At the slow end of a servo's gear train, this pinion drives the output wheel. That mesh carries 93 N at a stall. Heights count from the pinion's lower face, in mm.

The output wheel has 21 teeth, module 0.3, 25 degree pressure angle, shift -0.3. It lies between 1.25 and 3.3, at 4.65 centres. A wheel 1.1 thick is pressed on at the bottom; its hole is the pinion's own tooth outline, thinned by 0.016 in all and cut off at 3.00 diameter.

The pinion turns on a fixed pin of 1.193, greased. It rests on another gear below, and an aluminium roof stands at 3.45; leave 0.05 to 0.1 of end float.

Hardened sizes scatter by 0.02 either way, and bores under 3 can't be ground or honed. 4,000 a year.

Centres of 4.65 mm make 31 teeth in all, so ten are left for the pinion. With a +0.3 shift its root circle is 2.43 mm, which leaves 0.6 mm of steel round the bore.

The tooth force is 93/cos 25° = 103 N over 2.05 mm of face, or 50 N per millimetre. I choose 16MnCr5, case-hardened for the flanks with a tough core behind them.

It is turned, then hobbed over its whole length of 3.38 mm. The lower 1.1 mm is turned down to 3.01 mm, so the same teeth key the wheel, and the step stops it. Hardening scatters by more than this 0.01 mm of press: the wheel could sit loose, or squeeze the bore onto the pin. So the hub is first turned to 3.06 mm, and its crests are ground after hardening to 0.01 mm over the gauged hole of their wheel, nominally 3.01 mm. The flanks are drawn only 0.006 mm tight in that hole, and scatter too. So hardened pinions and wheels are first gauged across their teeth and gaps, and paired for this press; then the crests are ground. The full 3.7 mm teeth reach 3.33 mm and cover the output wheel's face.

A 2.0 mm nose runs against the roof with 0.07 mm of float. The bore is reamed to 1.22 mm before hardening, so that a shrunken one still turns on the pin.

The part in CadQuery (millimetres):

```python
"""Sixth pinion."""

from math import acos, cos, pi, radians, sin, tan
import cadquery as cq

HIGH_ROOF_Z = 4.9
MODULE, PRESSURE_ANGLE, DEDENDUM, SHIFT = 0.3, 25, 1.25, 0.3
TEETH, OUTSIDE, BACKLASH = 10, 3.7, 0.01  # the quick stages get the most backlash, since little of it reaches the output
FINE_FACE = 0.3
FIFTH_FACE = 0.5
SIXTH_FACE = 1.1
WHEEL_GAP = 0.15
GEAR_1_Z = -1.0
END_FLOAT = 0.07  # of each axis; ground lengths and depths cut from the joint face keep it within 0.04, so no shims are chosen
NOSE_D, NOSE_H, GEAR_CHAMFER = 2.0, 0.05, 0.05  # a pinion runs on its nose against the next gear or the roof
HUB_PRESS = 0.01
PLAY = 0.03
GEAR_BORE = 1.22

PITCH_D = MODULE * TEETH
GEAR_6_Z = GEAR_1_Z + 4 * (FINE_FACE + WHEEL_GAP) + FIFTH_FACE + WHEEL_GAP
HIGH_STACK_Z = HIGH_ROOF_Z - END_FLOAT


def polar(radius, angle):
    return radius * cos(angle), radius * sin(angle)


def toothed(outside):
    """Involute outline with rounded roots. A pinion has a tooth on +X."""
    alpha, pitch = radians(PRESSURE_ANGLE), 2 * pi / TEETH
    base, tip = PITCH_D / 2 * cos(alpha), outside / 2
    root = MODULE * (TEETH / 2 - DEDENDUM + SHIFT)
    half = (pi / 2 + 2 * SHIFT * tan(alpha) - BACKLASH / MODULE) / TEETH + tan(alpha) - alpha
    radii = [base + (tip - base) * (k / 4) ** 2 for k in range(5)]
    flank = [(r, half - tan(acos(base / r)) + acos(base / r)) for r in radii]
    foot, land = flank[0][1], flank[-1][1]
    outline = cq.Workplane("XY").moveTo(*polar(base, -foot))
    for a in (k * pitch for k in range(TEETH)):
        outline = (
            outline
            .spline([polar(r, a - t) for r, t in flank[1:]], includeCurrent=True)
            .threePointArc(polar(tip, a), polar(tip, a + land))
            .spline([polar(r, a + t) for r, t in flank[-2::-1]], includeCurrent=True)
            .threePointArc(polar(root, a + pitch / 2), polar(base, a + pitch - foot))
        )
    return outline.close()


bore, hub, tip = GEAR_BORE / 2, (PITCH_D + HUB_PRESS) / 2, OUTSIDE / 2
top, edge = HIGH_STACK_Z - GEAR_6_Z, GEAR_CHAMFER
pinion = (
    cq.Workplane("XZ")
    .polyline([(bore, 0), (hub - edge, 0), (hub, edge), (hub, SIXTH_FACE), (tip, SIXTH_FACE), (tip, top - NOSE_H),
               (NOSE_D / 2, top - NOSE_H), (NOSE_D / 2, top), (bore + edge, top), (bore, top - edge)])
    .close()
    .revolve(360, (0, 0, 0), (0, 1, 0))
    .intersect(toothed(OUTSIDE + PLAY).extrude(top))
)

result = pinion
```
